- Holds the front roller of a small floor robot and lets it swivel freely through full turns.
- Datum: swivel axis, floor z = 0; mm.
- Roller: 26 across, 8.6 wide over its hub, fixed on a steel pin 3 across and 14 long. The owner must pull roller and pin out from below, without tools, to clear hair.
- Chassis above: a well 40.4 across at z = 12, narrowing to 39.8 at its roof, z = 30. From the roof a hole runs up to z = 40, 6.9 across below and 6.7 above. The top of its boss is open to assembly.
- Vertical load: 4 N in use, 30 N when someone leans on the robot.
- The robot mostly drives forward over dusty floors and 5 mm edges.
- One each, 60,000 a year.

The roller has to follow by itself, so its axis trails the swivel by 6 mm. It then sweeps √(19² + 4²) = 19.4 mm, just inside the well.

Acetal slides well in the chassis and makes a lasting snap. One moulding gives spigot, disc and two cheeks about 2.4 mm thick.

- The spigot tapers like its hole, with 0.25 mm of play. It ends 0.2 mm above the boss, so a washer and a 2.9 mm screw hold it without clamping. A 10.5 mm collar carries the thrust. At 30 N and 6 mm the spigot bends to about 6 MPa.
- Each pin seat is solid above and behind, where weight and drag push. Ahead of it stands a finger 1.8 mm thick and about 12 mm long.
- Its barb narrows the way to 2.5 mm for the 3 mm pin. Opening by 0.5 mm strains the finger about 1 %, so it survives repeated cleaning.

Two mould slides form the seats and slits.

The model, in FreeCAD:

```python
"""Castor fork."""

import math
import FreeCAD as App
import Part
from FreeCAD import Vector

FINE_DRAFT = 0.6
SIDES = (1, -1)  # left, right
PLAY = 0.2
CASTOR_SCREW = (2.9, 9.5, 5.5, 2.4)
CASTOR_TRAIL = 6
ROLLER_D = 26
ROLLER_W = 8
CASTOR_ROOF_Z = 30
CASTOR_BOSS_Z = 40
FORK_D = 30
FORK_T = 2.4
SPIGOT_D = 6.5
AXLE_PIN_D = 3
AXLE_PIN_L = 14
FORK_Z = CASTOR_ROOF_Z - 0.6 - FORK_T
AXLE_SEAT_R, AXLE_BARB, AXLE_FINGER = AXLE_PIN_D / 2 + 0.08, 0.5, (1.8, 11)  # the roller pulls out downward with its pin, to be cleared of hair


def tan(degrees):
    return math.tan(math.radians(degrees))


def polar(radius, angle):
    return radius * math.cos(math.radians(angle)), radius * math.sin(math.radians(angle))


def pilot(screw):
    return round(0.8 * screw[0], 1)


def post(d, z0, z1, draft=FINE_DRAFT):
    """Round post, d across at z0, that narrows toward z1."""
    height = abs(z1 - z0)
    base, way = Vector(0, 0, z0), Vector(0, 0, 1 if z1 > z0 else -1)
    if draft:
        return Part.makeCone(d / 2, d / 2 - height * tan(draft), height, base, way)
    return Part.makeCylinder(d / 2, height, base, way)


CHEEK_X = ROLLER_W / 2 + 0.5


def axle_point(y, z):
    """A point given from the roller's axle, on the plane where the side profiles start."""
    return Vector(-AXLE_PIN_L, CASTOR_TRAIL + y, ROLLER_D / 2 + z)


def axle_seat():
    """The way of the roller's pin into a cheek: a seat that is solid above and behind, and ahead the slit and barb of a finger."""
    r, barb, foot = AXLE_SEAT_R, AXLE_SEAT_R - AXLE_PIN_D + AXLE_BARB, -AXLE_PIN_D - 0.6
    crest = polar(r, 108)
    points = [crest, (crest[0], AXLE_FINGER[1]), (-r, AXLE_FINGER[1]), (-r, -0.7), (barb, -1.4), (barb, -1.9),
              (-r - 0.2, foot), (r + 0.5, foot), (r, foot + 1), (r, 0)]
    points = [axle_point(*p) for p in points]
    edges = [Part.LineSegment(a, b).toShape() for a, b in zip(points, points[1:])]
    edges.append(Part.Arc(points[-1], axle_point(*polar(r, 54)), points[0]).toShape())
    return Part.Face(Part.Wire(edges))


under, cheek = FORK_Z, AXLE_PIN_L / 2 - CHEEK_X
front, foot, top = -AXLE_SEAT_R - AXLE_FINGER[0], -AXLE_PIN_D - 0.4, under - ROLLER_D / 2

across = Vector(2 * AXLE_PIN_L, 0, 0)
outline = [axle_point(*p) for p in [(front, foot), (4.2, foot), (6.5, top), (front - 0.3, top), (front, foot)]]
profile = Part.Face(Part.makePolygon(outline)).extrude(across)
profile = profile.cut(axle_seat().extrude(across))

cheeks = []
for s in SIDES:
    x, half = s * (CHEEK_X + cheek / 2), (cheek + 0.2) / 2
    tip = half - under * tan(FINE_DRAFT)
    section = [Vector(x + dx, -FORK_D / 2, z)
               for dx, z in [(-half, under), (half, under), (tip, 0), (-tip, 0), (-half, under)]]
    slab = Part.Face(Part.makePolygon(section)).extrude(Vector(0, FORK_D, 0))
    cheeks.append(profile.common(slab))

fork = post(FORK_D, under, under + FORK_T, draft=0)
fork = fork.multiFuse(cheeks + [
    post(SPIGOT_D + 4, under + FORK_T, CASTOR_ROOF_Z, draft=0),  # thrust collar
    post(SPIGOT_D + 0.15, CASTOR_ROOF_Z, CASTOR_BOSS_Z + PLAY),
])
fork = fork.cut(post(pilot(CASTOR_SCREW) + 0.1, CASTOR_BOSS_Z + PLAY, under + 1.5))

result = fork.removeSplitter()
Part.show(result)
```
